A roller chain keeps the two lifting screws of a car carrier in step, and this part takes up its slack. The chain is a 10B-1 of 102 pitches round two 19-tooth sprockets, 658 mm apart. The part pushes up the middle of the lower run. It is held by two horizontal M10 screws, 48 mm apart and 67 mm below the line of the sprockets' centres, in a lug whose face is 10 mm from the chain's mid-plane. A steel strip of 90 x 30 x 5 mm lies under both screw heads and clamps the part to the lug. A steel floor lies 40 mm under the screws. The chain runs at 0.6 m/s for about 20 s at a time. If one motor fails it pulls 2.1 kN. One is needed per carrier, 100 a year, and the chain must be easy to retension.

The chain is 1,619.3 mm long and its direct loop 1,617.6, so 1.6 mm is spare. Lifting the middle of the lower run by about 22 mm uses that up. The run then bends by only 4.2° at each side, and even 2.1 kN of pull presses on the shoe with just 2 × 2,100 × sin 4.2° = 308 N.

So a block of acetal will do: the chain slides on it without oil, and the shoe wears before the chain does. It is milled from 20 mm sheet, which centres it on the chain when it lies against the lug. A laser is no choice here: acetal this thick burns and gives off formaldehyde. The top has a flat 56 mm long and falls away at both ends, so the links run on gently.

Two upright slots let it rise 22.5 mm, and sink 6 mm until its foot meets the floor. Moving up, that takes in 5.0 mm more chain; after that the chain is replaced.

A new chain may be 0.15% over length, or 2.4 mm. Slots centred on the screws would take in only 2.8 mm and leave 0.4 mm for wear. So the slots and the foot lie 8 mm lower, and about 2.5 mm is left for wear even with the longest new chain. With the shoe at its highest the run bends by 8.5° and 2.1 kN presses with 622 N, which the block also bears.

The foot starts 6 mm above the floor. The lug is welded to that floor, and a seam under the foot would use up most of this gap, so the lug's designer is asked to weld it on its far side only.

The part in FreeCAD (millimetres):

```python
"""Chain shoe. Its origin lies between its screws, at mid-thickness; y points up and z along the screws. Slots set the chain's tension."""

import math
import FreeCAD as App
import Part
from FreeCAD import Vector

BELLY = 32
PLATE = 10  # chassis plate
FLOOR_TOP = BELLY + PLATE
CHAIN_PITCH = 15.875
CHAIN_LINKS = 102
SPROCKET_TEETH = 19
SET_X, SHOE_CREST = 329, 28
SPROCKET_R = CHAIN_PITCH / 2 / math.sin(math.pi / SPROCKET_TEETH)
CHAIN_SLACK = (CHAIN_LINKS - SPROCKET_TEETH) * CHAIN_PITCH - 4 * SET_X
CHAIN_SLOPE = math.sqrt(CHAIN_SLACK / (SET_X - SHOE_CREST))  # of the lower run, which the shoe lifts until it is taut
CHAIN_RISE = (SET_X - SHOE_CREST - SPROCKET_R * CHAIN_SLOPE / 2) * math.tan(CHAIN_SLOPE)
RAIL_STACK = 45
BED_T = 12
SLIDER_H = 100
BED_TOP = FLOOR_TOP + BED_T
LOW_Z = BED_TOP + RAIL_STACK + SLIDER_H / 2  # height of the sprockets' centres
SHOE_L = 90
SHOE_T = 20
SHOE_HOLES = (-24, 24)
SHOE_SCREW_Z = 82
SHOE_SETTING = 24
SHOE_DROP = 8  # slots and foot lie lower by this, so that the shoe can rise further as the chain wears


def slot(x, y, length, width):
    """Upright slot through the shoe, with length between the centres of its ends."""
    r, low, high, z = width / 2, y - length / 2, y + length / 2, -SHOE_T / 2
    a, b = Vector(x + r, low, z), Vector(x + r, high, z)
    c, d = Vector(x - r, high, z), Vector(x - r, low, z)
    wire = Part.Wire([
        Part.LineSegment(a, b).toShape(),
        Part.Arc(b, Vector(x, high + r, z), c).toShape(),
        Part.LineSegment(c, d).toShape(),
        Part.Arc(d, Vector(x, low - r, z), a).toShape(),
    ])
    return Part.Face(wire).extrude(Vector(0, 0, SHOE_T))


top, half = LOW_Z - SPROCKET_R - 7 + CHAIN_RISE - SHOE_SCREW_Z, SHOE_L / 2
outline = [(-half, -26 - SHOE_DROP), (half, -26 - SHOE_DROP), (half, top - 8), (SHOE_CREST, top), (-SHOE_CREST, top), (-half, top - 8)]
points = [Vector(x, y, -SHOE_T / 2) for x, y in outline]
shoe = Part.Face(Part.makePolygon(points + points[:1])).extrude(Vector(0, 0, SHOE_T))
for x in SHOE_HOLES:
    shoe = shoe.cut(slot(x, -SHOE_DROP, SHOE_SETTING, 15))

result = shoe
Part.show(result)
```
